This sheet forms the stator core of a servo motor: 122 of them on one end sheet, which is a part of its own, stand 43 mm high. We need 2.44 million a year.

All sizes are from the motor's axis:
- The core sits tight in an aluminium housing bored to 75 mm, whose thin walls must bear that grip down to -20 C. When hot, potting holds the core. A fixture must be able to clock it from its rim.
- Inside turns a ten-pole magnet rotor, 45.8 mm across, at 3000 rpm.
- There are twelve teeth, each with its own coil of 35 turns. The wire takes 0.84 mm over its enamel, and 0.5 mm of insulation lines the slots.
- A 2 mm needle winds the coils from the bore. The insulation covers 0.25 mm of the slot mouth on each side.

The stack must hold together for handling and winding before it reaches the housing. Keep the iron loss low, because the motor is closed and runs in air of 40 C.

Ten poles at 3000 rpm magnetise the iron at 250 Hz. I choose 0.35 mm M270-35A, since 0.5 mm sheet would double the eddy loss. At this volume it is stamped in a progressive die.

The bore of 46.5 mm leaves 0.35 mm of air round the rotor. Slot mouths of 2.8 mm keep 2.3 mm between the insulation's edges for the needle. The teeth are 6 mm wide with parallel sides, so the coil's layers lie straight. The yoke carries half a tooth's flux, and 2.9 mm suits that.

The rim is 75.04 mm across, 0.04 mm tight in the housing. Four notches of 1 mm radius clock the core; they lie over teeth, where the yoke is not narrowed between slots.

Six half-sheared pegs, 2 mm across and 0.18 mm deep, clinch each sheet into the next in the die. They sit at the tooth roots, at 34 mm radius, and need no weld across the sheets. The end sheet has 2 mm holes in their place: these take the first sheet's pegs, so that none stands out of the core, and part one stack from the next in the die.

The part in FreeCAD (millimetres):

```python
"""Stator lamination. Half-sheared interlocks: the die clinches each peg in the pit of the sheet before."""

from math import cos, radians, sin, sqrt, tan

import FreeCAD as App
import Part
from FreeCAD import Vector

SLOTS = 12
STATOR_OD = 75
STATOR_BORE = 46.5
SHEET = 0.35
TOOTH_W, TIP_BACK, TOOTH_ROOT, SLOT_FLOOR, SLOT_OPENING, SLOT_R, TIP_R = 6, STATOR_BORE / 2 + 1, 34.5, 34.6, 2.8, 0.6, 0.35
SHRINK_FIT, INDEX_D = 0.04, 2  # a carbide die's blank in a seat H6; the housing's webs stay elastic down to -20 C
INTERLOCK_AT, INTERLOCK_D, INTERLOCK_H, INTERLOCK_GRIP, INTERLOCK_COUNT = 34, 2, 0.18, 0.01, 6  # at the root of every second tooth


def turned(point, angle):
    x, y, a = *point, radians(angle)
    return x * cos(a) - y * sin(a), x * sin(a) + y * cos(a)


def polar(radius, angle):
    return turned((radius, 0), angle)


def square_pattern(pcd, angle):
    return [polar(pcd / 2, angle + 90 * k) for k in range(4)]


def profile(corners):
    """A closed outline through (x, y) or (x, y, corner radius)."""
    points = [Vector(c[0], c[1], 0) for c in corners]
    ends, arcs = [], []
    for i, corner in enumerate(corners):
        point = points[i]
        if len(corner) == 2:
            ends.append((point, point))
            arcs.append(None)
            continue
        radius = corner[2]
        before = (points[i - 1] - point).normalize()
        after = (points[(i + 1) % len(points)] - point).normalize()
        half = before.getAngle(after) / 2
        start = point + before * (radius / tan(half))
        end = point + after * (radius / tan(half))
        middle = point + (before + after).normalize() * (radius / sin(half) - radius)
        ends.append((start, end))
        arcs.append(Part.Arc(start, middle, end).toShape())
    edges = []
    for i, arc in enumerate(arcs):
        edges.append(Part.LineSegment(ends[i - 1][1], ends[i][0]).toShape())
        if arc:
            edges.append(arc)
    return Part.Face(Part.Wire(edges))


def circles(points, diameter, height, z=0):
    return [Part.makeCylinder(diameter / 2, height, Vector(x, y, z)) for x, y in points]


def annulus(outside, inside, height):
    # the bore's seam lies in a slot opening
    bore = Part.makeCylinder(inside / 2, height).rotated(Vector(0, 0, 0), Vector(0, 0, 1), 180 / SLOTS)
    return Part.makeCylinder(outside / 2, height).cut(bore)


def slot_wall(inset, opening):
    """One slot about the x axis: from its opening, behind one tooth's tip, round the floor and back behind the next."""
    half, side, radius = 180 / SLOTS, TOOTH_W / 2 + inset, SLOT_R - inset / 2
    floor_x, floor_y = polar(SLOT_FLOOR, half)
    fall = (TOOTH_ROOT - floor_x) / (floor_y - TOOTH_W / 2)
    root = TOOTH_ROOT - inset * (fall + sqrt(1 + fall ** 2))
    middle = (root + fall * side) / (cos(radians(half)) + fall * sin(radians(half)))
    neck = (TIP_BACK + inset - opening / 2 * sin(radians(half))) / cos(radians(half))
    flank = [(neck, -opening / 2), *[(*turned((x, side), -half), radius) for x in (TIP_BACK + inset, root)]]
    return [*flank, (middle, 0, radius), *[(x, -y, *rest) for x, y, *rest in flank[::-1]]]


def slot_outline():
    """The slot as punched, with its way in from the bore."""
    (first, *wall, last), mouth = slot_wall(0, SLOT_OPENING), STATOR_BORE / 2 - 1
    return [(mouth, first[1]), (*first, TIP_R), *wall, (*last, TIP_R), (mouth, last[1])]


def slots(outline, height):
    slot = profile(outline).extrude(Vector(0, 0, height))
    return [slot.rotated(Vector(0, 0, 0), Vector(0, 0, 1), (180 + 360 * k) / SLOTS) for k in range(SLOTS)]


INDEX_NOTCHES = square_pattern(STATOR_OD, 0)
INTERLOCKS = [polar(INTERLOCK_AT, 360 / INTERLOCK_COUNT * k) for k in range(INTERLOCK_COUNT)]

lamination = annulus(STATOR_OD + SHRINK_FIT, STATOR_BORE, SHEET)
lamination = lamination.cut(slots(slot_outline(), SHEET))
lamination = lamination.cut(circles(INDEX_NOTCHES, INDEX_D, SHEET))
lamination = lamination.fuse(circles(INTERLOCKS, INTERLOCK_D + INTERLOCK_GRIP, INTERLOCK_H, -INTERLOCK_H))
lamination = lamination.cut(circles(INTERLOCKS, INTERLOCK_D, INTERLOCK_H, SHEET - INTERLOCK_H))

result = lamination.removeSplitter()
Part.show(result)
```
